Filled cases of 20 kg are pushed along a track by blocks that stand on two parallel chains. Measure from the track's centre line and from the chain links' flat top. Each block sits on a link 40 mm wide, whose middle is 25 mm off centre, with two M6 threads 22 mm apart along the chain and 8 mm deep. The other chain mirrors it at the same level and moves on its own, but the block must push on both sides of the centre. On the way back the block hangs upside down between walls 100 mm apart. There it slides, carrying its chain, on a 30 mm wide steel strip on the centre line, 69 mm from the link. Speed is 1.3 m/s, and a jam can load one block with 1,500 N. The air is dusty and oil is unwelcome. We use 360 a year.

The block rubs on steel on every return, without oil, so I choose acetal and mill it from a block. At 360 a year a mould doesn't pay.

It is 90 mm wide, which leaves 5 mm to each wall, and 62 high, so it hangs just clear of the strip until the chain sags. The underside slopes up from the seat: 2.4 mm over the near edge of the other chain's links and 12 mm at the far side, so the chains can pass each other.

Two M6 screws go right through on 18 mm washers. Their washers begin 16 mm from the centre, just beside the strip. If the jam acts at the very top, 1,500 N × 62 mm on a base 44 mm long puts about 2.5 kN on the outer screw. That is 12 MPa under its washer, well within what acetal takes.

Without holes for these screws the block couldn't be fastened to its link. So two 6.6 mm holes run from the top right through the seat, 25 mm from the centre line and 22 mm apart along the chain, 11 mm to each side of the block's middle.

CAD program (FreeCAD, mm):

```python
"""Lug."""

import FreeCAD as App
import Part
from FreeCAD import Vector

CHAIN_X = 25
LUG_W = 90
LUG_T = 44
LUG_H = 62
LUG_RELIEF = 12


def make_lug():
    # Flight that squares and pushes a case; it stands on one chain and reaches over the other
    half = LUG_W / 2
    corners = [(-half, LUG_RELIEF), (CHAIN_X - 20, 0), (half, 0), (half, LUG_H), (-half, LUG_H)]
    points = [Vector(x, -LUG_T / 2, z) for x, z in corners]
    lug = Part.Face(Part.makePolygon(points + points[:1])).extrude(Vector(0, LUG_T, 0))
    lug = lug.makeFillet(4, [e for e in lug.Edges if e.BoundBox.YLength > LUG_T / 2])

    # Clearance holes for the two M6 screws into the link
    holes = [
        Part.makeCylinder(6.6 / 2, LUG_H, Vector(CHAIN_X, y, LUG_H), Vector(0, 0, -1))
        for y in (-LUG_T / 4, LUG_T / 4)
    ]
    return lug.cut(holes)


result = make_lug()
Part.show(result)
```
